An oil pump and its motor stand as one set on a cross beam of a machine frame. Most of the motor hangs out in front of the beam. Design the seat between them.

Datum: the beam's front top edge, below the pump's axis. The beam's top is flat and runs 305 mm back. The pump axis is 205 mm above it, and the motor's feet are 160 mm below that axis. The feet cover 70 to 132 mm either side and 8 to 230 mm forward of the edge. Their M12 threads open downward, 20 mm deep, at 108 mm either side, 29.5 and 207.5 mm forward. From 319 mm forward, the fan cover hangs 8 mm below the feet.

Allow for the motor alone: 95 kg, centred 170 mm forward. Peak torque is 70 N m. 60 a year.

The seat must fill 45 mm of height and also work as a cantilever. A channel with its back up does both: 6 mm S235, 280 mm wide and 45 mm deep, cut by laser and bent twice. Its legs stand on the beam and are welded there.

It is 515 mm long, 234 mm of it in front of the beam. That supports the feet to their ends and stops short of the fan cover.

All four 13.5 mm holes fall in the overhang, so the M12 bolts go up from below with the beam out of the way. The inner bend radius is 8 mm; the flat then reaches 126 mm from the middle, enough for the bolt heads. The feet's outer 6 mm lie over the bend.

At the beam's edge, 930 N × 170 mm bends the channel to about 24 MPa at the legs' lower edges.

The model, in OpenSCAD:

```openscad
// Pump base. z = 0 is its upper face, 45 mm above the beam's top.
// y runs to the rear, and the beam's front edge lies at y = 619.5.

$fn = 96;

SIDES = [-1, 1];
PLATE_BEND_R = 8;
BEAM_H = 300;
PUMP = [0, 0, 505];
PUMP_HEIGHT = 160;
PUMP_BASE_Y = [385, 900];
PUMP_BASE_HALF = 140;
PUMP_BASE_T = 6;
PUMP_FOOT_X = 108;
PUMP_FOOT_Y = [412, 590];
eps = 0.01;

// A rectangle down from y = 0, its top corners rounded to r.
module round_top(half, depth, r) {
    hull() {
        for (i = SIDES)
            translate([i * (half - r), -r])
                circle(r);
        translate([-half, -depth])
            square([2 * half, depth - r]);
    }
}

// Extrudes a profile of x and z between two y.
module along_y(y0, y1) {
    translate([0, y1, 0])
        rotate([90, 0, 0])
            linear_extrude(y1 - y0)
                children();
}

// A bent channel, back up on z = 0.
module channel_section(half, depth, t, r) {
    difference() {
        round_top(half, depth, r + t);
        translate([0, -t])
            round_top(half - t, depth - t + eps, r);
    }
}

module pump_feet(z) {
    for (y = PUMP_FOOT_Y, i = SIDES)
        translate([i * PUMP_FOOT_X, y, z])
            children();
}

difference() {
    along_y(PUMP_BASE_Y[0], PUMP_BASE_Y[1])
        channel_section(PUMP_BASE_HALF, PUMP[2] - PUMP_HEIGHT - BEAM_H, PUMP_BASE_T, PLATE_BEND_R);
    pump_feet(-PUMP_BASE_T - eps)
        cylinder(d = 13.5, h = PUMP_BASE_T + 2 * eps);
}
```
